- 400 a year are needed of this part, which holds a sliding guide for a 30 mm cable conduit beside a robot's turret.
- Datum: x forward from the turret's turning axis, z up from the floor.
- The turret offers an upright machined pad, x -62 to 62, z 182 to 236, with M6 threads at (52, 224), (52, 194), (-47, 194) and (-8, 215).
- The guide's middle belongs at (20, 274), sloping 30 degrees up to the front. Its foot is 72 x 16 mm and 6 mm thick, with two M4 screws 60 mm apart, in line square to the slope; the conduit runs 25 mm off the foot's seat.
- Behind the pad's plane, 11 mm back, stands a column from x 4 to 40, up to z 286.
- The arm sweeps past above z 330.
- Allow 100 N of drag or push from the conduit, in any direction. Coolant splash.

Pad and guide lie in parallel planes, so a flat plate is enough. It is laser cut from S235, drilled, tapped and painted, with no bends.

Strength asks little. A 100 N push at the guide acts 38 mm above the pad's edge, and the conduit's 25 mm offset adds 2.5 N m, together about 6.3 N m. The plate is about 165 mm wide there, so at 6 mm thick it bears roughly 6 MPa.

The screws set the thickness. The column leaves only 11 mm behind the lower guide screw, where a nut would be hard to hold. The M4 threads are therefore cut in the plate itself, and 6 mm gives them one and a half diameters.

The outline is 192 mm long and about 132 mm high. It rises to a rounded peak behind the guide, at z 313, and stays under the arm. Three spare 5 mm holes are cut as well.

CAD program (build123d, mm):

```python
"""Conduit bracket, drawn lying flat: X and Y here are x and z on the turret. Z = 0 lies on the pad, and the guide sits on Z = 6."""

import math
from typing import NamedTuple
from build123d import *

PITCH = {3: 0.5, 4: 0.7, 5: 0.8, 6: 1.0, 8: 1.25, 10: 1.5, 16: 2.0}  # ISO 261, coarse
CLEAR = {3: 3.4, 4: 4.5, 5: 5.5, 6: 6.6, 8: 9, 10: 11}  # ISO 273, medium
WAYS = {"+X": (1, 0, 0), "-X": (-1, 0, 0), "+Y": (0, 1, 0), "-Y": (0, -1, 0), "+Z": (0, 0, 1), "-Z": (0, 0, -1)}
LEAD = 0.5  # lead-in chamfer of bores and spigots
RUN_OUT = 3  # pitches of drilled hole under a thread


class Holes(NamedTuple):
    """Holes in the face that looks along `way` at `level`; points are its other two coordinates.
    kind: drill, tap, ream, bore (flat floor, with a lead-in) or spot (flat floor)."""

    way: str
    level: float
    points: list
    d: float
    depth: float
    kind: str = "drill"
    fine: float = 0
    frame: Location = Location()  # of a face that stands askew

    @property
    def pitch(self):
        return self.fine or PITCH[self.d]

    @property
    def core(self):
        return round(self.d - self.pitch, 1)

    @property
    def floor(self):
        return self.level - self.depth * sum(WAYS[self.way])

    def places(self, lift=0.0):
        return [self.frame * spot(self.way, self.level, p) * Pos(0, 0, lift) for p in self.points]


def spot(way, level, point=(0, 0)):
    """A place on a face, with its Z along the way that the face looks."""
    at = list(point)
    at.insert("XYZ".index(way[1]), level)
    return Location(Plane(at, x_dir=(0, 1, 0) if way[1] == "X" else (1, 0, 0), z_dir=WAYS[way]))


def polar(r, angle, centre=(0, 0)):
    return centre[0] + r * math.cos(math.radians(angle)), centre[1] + r * math.sin(math.radians(angle))


def bolt_circle(d, count, start=0.0, centre=(0, 0)):
    return [polar(d / 2, start + 360 * k / count, centre) for k in range(count)]


BRACKET_Y, BRACKET_T = -156, 6
BRACKET = [(-126, 190, 4), (-50, 181, 60), (66, 181, 8), (66, 250, 8), (6, 316, 8), (-20, 292, 8), (-62, 244, 20), (-126, 230, 4)]
BRACKET_SPARES = [(14, 215), (30, 227), (-118, 198)]
GUIDE_AT, GUIDE_TURN = (20, 274), 30  # its slope keeps the conduit's loop off the bracket when the arm lies back
BRACKET_THREADS = Holes("-Y", BRACKET_Y, [(52, 224), (52, 194), (-47, 194), (-8, 215)], 6, 12, "tap")
CLAMP_SCREW = 4
GUIDE_SPAN = 60
GUIDE_THREADS = Holes("+Z", BRACKET_T, bolt_circle(GUIDE_SPAN, 2, GUIDE_TURN + 90, GUIDE_AT), CLAMP_SCREW, BRACKET_T, "tap")
BRACKET_HOLES = Holes("+Z", BRACKET_T, BRACKET_THREADS.points, CLEAR[6], BRACKET_T)
BRACKET_SPARE_HOLES = Holes("+Z", BRACKET_T, BRACKET_SPARES, 5, BRACKET_T)


def plane(axis, level):
    """The sketch plane square to an axis; its coordinates are the other two, in order."""
    return {"X": Plane.YZ.offset(level), "Y": Plane.XZ.offset(-level), "Z": Plane.XY.offset(level)}[axis]


def outline(points, r=0.0):
    """A polygon whose corners are rounded by r, or by their own third number."""
    with BuildSketch(mode=Mode.PRIVATE) as shape:
        area = sum(p[0] * q[1] - p[1] * q[0] for p, q in zip(points, [*points[1:], points[0]]))
        Polygon(*[p[:2] for p in (points if area > 0 else points[::-1])], align=None)
        for p in points:
            if radius := p[2] if len(p) > 2 else r:
                fillet(shape.vertices().sort_by_distance((p[0], p[1], 0))[0], radius)
    return shape.face()


def slab(axis, start, end, face, taper=0.0, mode=Mode.ADD):
    """Extrudes a face along an axis from one level to another, with draft toward the second."""
    placed, way = plane(axis, start) * face, Vector(WAYS[("+" if end > start else "-") + axis])
    return extrude(placed if placed.normal_at().dot(way) > 0 else -placed, amount=abs(end - start), taper=taper, mode=mode)


def cut(*patterns):
    """Drills, taps, reams, bores or spot-faces each pattern of holes."""
    tools = []
    for h in patterns:
        r, deep = h.d / 2, -h.depth
        if h.kind in ("tap", "ream"):
            core, end = (h.core / 2, deep - RUN_OUT * h.pitch) if h.kind == "tap" else (r - 0.1, deep - 1)
            profile = [(0, 0), (r, 0), (r, deep), (core, deep), (core, end), (0, end - core * math.tan(math.radians(20)))]
        elif h.kind == "bore":
            profile = [(0, 0), (r + LEAD, 0), (r, -LEAD), (r, deep), (0, deep)]
        else:
            profile = [(0, 0), (r, 0), (r, deep), (0, deep)]
        tool = Solid.revolve(Face(Wire.make_polygon([(x, 0, z) for x, z in profile])), 360, Axis.Z)
        tools += [tool.moved(place) for place in h.places()]
    add(tools, mode=Mode.SUBTRACT, clean=False)


with BuildPart() as bracket:
    slab("Z", 0, BRACKET_T, outline(BRACKET))
    cut(BRACKET_HOLES, BRACKET_SPARE_HOLES, GUIDE_THREADS)

result = bracket.part
```
